The first link of a folding lifting arm runs out level from a slewing bracket to an elbow. Measured from the slew axis, 30 mm cross bars hold it above and below at x = 209 and 322 mm, and it ends on an upright elbow housing 85 mm in diameter at x = 1250 mm. A load of 785 N hangs at 2500 mm with the arm straight, or 1250 mm to one side of the link with the elbow square. The next link's fork folds over it and leaves 104 mm of height. It also carries M8 rubber buffers on both sides at x = 1070 mm, M5 cable clips below, 12 mm off centre, at 484, 763 and 1050 mm, and a switch on top at 265.5 mm with M4 screws 36 mm apart. 200 a year.

Bending and twist come together here, so the link is a closed tube: S355, 60 mm wide, 80 mm high, 6 mm wall. An 80 mm height passes inside the fork's 104 mm.

Just outside the outer bars the load bends it with 785 × 2.163 = 1700 N m. With a section modulus near 30,000 mm³ that is 57 MPa, before the arm's own weight. With the elbow square, 980 N m of twist gives about 20 MPa of shear. An open channel of this size would twist far more.

The tube is sawn to 1025 mm, and its outer end is milled to the elbow housing's 85 mm curve, so the weld has a close joint all round. Threads for the buffers, clips and switch are tapped straight into the 6 mm wall. The buffer holes sit at mid-height, where bending stress is lowest. There is also a 6 mm vent hole in one side.

The model, in FreeCAD:

```python
"""Inner link."""

import FreeCAD as App
import Part
from FreeCAD import Vector

INNER_L = 1250
INNER_W = 60
INNER_H = 80
INNER_WALL = 6
INNER_R = 10
INNER_X0 = 194
BAR_XS = (209, 322)
CLIP_XS = (484, 763, 1050)
CLIP_REACH = 12
ELBOW_D = 85
BUFFER_REACH = 180
UP = Vector(0, 0, 1)
DOWN = Vector(0, 0, -1)
NY = Vector(0, -1, 0)
BOTH = (-1, 1)


def holes(points, along, d, depth):
    """Cylinders to cut, from points on the surface through the wall into the hollow."""
    return [Part.makeCylinder(d / 2, depth, Vector(*p), along) for p in points]


def rounded(w, h, r, length):
    """A bar along x from INNER_X0, with a rounded rectangle as its section."""
    bar = Part.makeBox(length, w, h, Vector(INNER_X0, -w / 2, -h / 2))
    long_edges = [e for e in bar.Edges if abs(e.BoundBox.XLength - length) < 0.01]
    return bar.makeFillet(r, long_edges)


CLIP_HOLES = holes([(x, CLIP_REACH, -INNER_H / 2) for x in CLIP_XS], UP, 5, INNER_WALL + 2)
SWITCH_HOLES = holes([(sum(BAR_XS) / 2 + s * 18, 0, INNER_H / 2) for s in BOTH], DOWN, 4, INNER_WALL + 2)
VENT_HOLE = holes([(840, INNER_W / 2, 15)], NY, 6, INNER_WALL + 1)
BUFFER_HOLES = []
for s in BOTH:
    BUFFER_HOLES += holes([(INNER_L - BUFFER_REACH, s * INNER_W / 2, 0)], Vector(0, -s, 0), 8, INNER_WALL + 3)

length = INNER_L - 31 - INNER_X0
link = rounded(INNER_W, INNER_H, INNER_R, length)
link = link.cut(rounded(INNER_W - 2 * INNER_WALL, INNER_H - 2 * INNER_WALL, INNER_R - INNER_WALL, length))
link = link.cut(Part.makeCylinder(ELBOW_D / 2, 2 * INNER_H, Vector(INNER_L, 0, -INNER_H)))      # coped to the elbow housing
for hole in CLIP_HOLES + SWITCH_HOLES + VENT_HOLE + BUFFER_HOLES:
    link = link.cut(hole)

result = link.removeSplitter()
Part.show(result)
```
